Job: carry 180 A from the positive contactor to the main breaker in a battery control box. Coordinates are from the box's centre line (x), the panel's rear face (y) and the underside (z).

The contactor's pole is an M8 thread in a flat top at x = -149, y = 345, z = 91. The breaker's terminal faces rearward at x = -72, y = 88, z = 71, also M8. Between them stand two fuses at x = -183 and -115, 44 wide, with their tops at z = 79. Behind these, 20 wide bars rise at the same two x positions to z = 95. The breaker's other pole has a bar whose top edge is at z = 46. Up to 934 V lies between the poles, so keep at least 8 mm to all other metal. Current density between joints: 2.5 A/mm² at most. 2,000 a year.

The open way forward is above the fuses and midway between the two rising bars. I run a 20 × 4 mm copper bar there at z = 91 to 95, level with the contactor's pole. It clears the fuse tops by 12 mm and the bars on either side by 14 mm. Its 80 mm² carries 180 A at 2.25 A/mm².

The breaker's terminal lies 77 mm to the side. Copper this wide is awkward to bend on edge, so the sideways turn is cut into the flat blank as an angle. That leaves a single fold, down onto the breaker's rear face. The tail ends at z = 61, which is 15 mm above the other pole's bar.

Both holes are 9 mm for M8. Laser cutting suits the odd outline at 2,000 a year, and the bar is tinned afterwards.

CAD program (CadQuery, mm):

```python
"""Plus breaker bar. From the positive contactor forward between the fuses to the breaker's upper pole."""

import cadquery as cq

SIDES = (-1, 1)
CLEAR = {3: 3.4, 4: 4.5, 5: 5.5, 6: 6.6, 8: 9}  # clearance holes, ISO 273 medium
TRAY_T = 2
STRING_AT = {"plus": (-183, 83), "minus": (-115, 83)}
BREAKER_AT = (-2, 53.5)
BREAKER_POSTS = 88
BREAKER_POLES = (140, 35)
DECK_T = 3
DECK_LIFT = 6
DECK_Z = TRAY_T + DECK_LIFT + DECK_T
BUS_W, BUS_T = 20, 4
CONTACTOR = (64, 44, 80)
CONTACTOR_POLES = 34
CONTACTOR_Y = 345
CONTACT_Z = DECK_Z + CONTACTOR[2]
BREAKER_X = [BREAKER_AT[0] + s * BREAKER_POLES[0] / 2 for s in SIDES]
BREAKER_Z = {"plus": BREAKER_AT[1] + BREAKER_POLES[1] / 2, "minus": BREAKER_AT[1] - BREAKER_POLES[1] / 2}

x, y, z = STRING_AT["plus"][0] + CONTACTOR_POLES, BREAKER_POSTS + BUS_T / 2, CONTACT_Z + BUS_T / 2
across = BREAKER_POSTS + 2.5 * BUS_T + BUS_W / 2
w, t = BUS_W / 2, BUS_T / 2
r = BUS_T  # inside radius of the bends

# Flat run from the contactor forward, then across to the breaker
flat = (
    cq.Workplane("XY", origin=(0, 0, z))
    .moveTo(x - w, CONTACTOR_Y + w)
    .lineTo(x - w, across - w + r + BUS_W)
    .tangentArcPoint((r + BUS_W, -r - BUS_W))
    .lineTo(BREAKER_X[0], across - w)
    .lineTo(BREAKER_X[0], across + w)
    .lineTo(x + w + r, across + w)
    .tangentArcPoint((-r, r))
    .lineTo(x + w, CONTACTOR_Y + w)
    .close()
    .extrude(t, both=True)
)

# Tab bent down to the breaker's pole
tab = (
    cq.Workplane("YZ", origin=(BREAKER_X[0], 0, 0))
    .moveTo(across + w, z + t)
    .lineTo(y - t + r + BUS_T, z + t)
    .tangentArcPoint((-r - BUS_T, -r - BUS_T))
    .lineTo(y - t, BREAKER_Z["plus"] - w)
    .lineTo(y + t, BREAKER_Z["plus"] - w)
    .lineTo(y + t, z - t - r)
    .tangentArcPoint((r, r))
    .lineTo(across + w, z - t)
    .close()
    .extrude(w, both=True)
)

contactor_hole = (
    cq.Workplane("XY", origin=(x, CONTACTOR_Y, z))
    .circle(CLEAR[8] / 2)
    .extrude(BUS_T, both=True)
)
breaker_hole = (
    cq.Workplane("XZ", origin=(BREAKER_X[0], y, BREAKER_Z["plus"]))
    .circle(CLEAR[8] / 2)
    .extrude(BUS_T, both=True)
)

result = flat.union(tab).cut(contactor_hole).cut(breaker_hole)
```
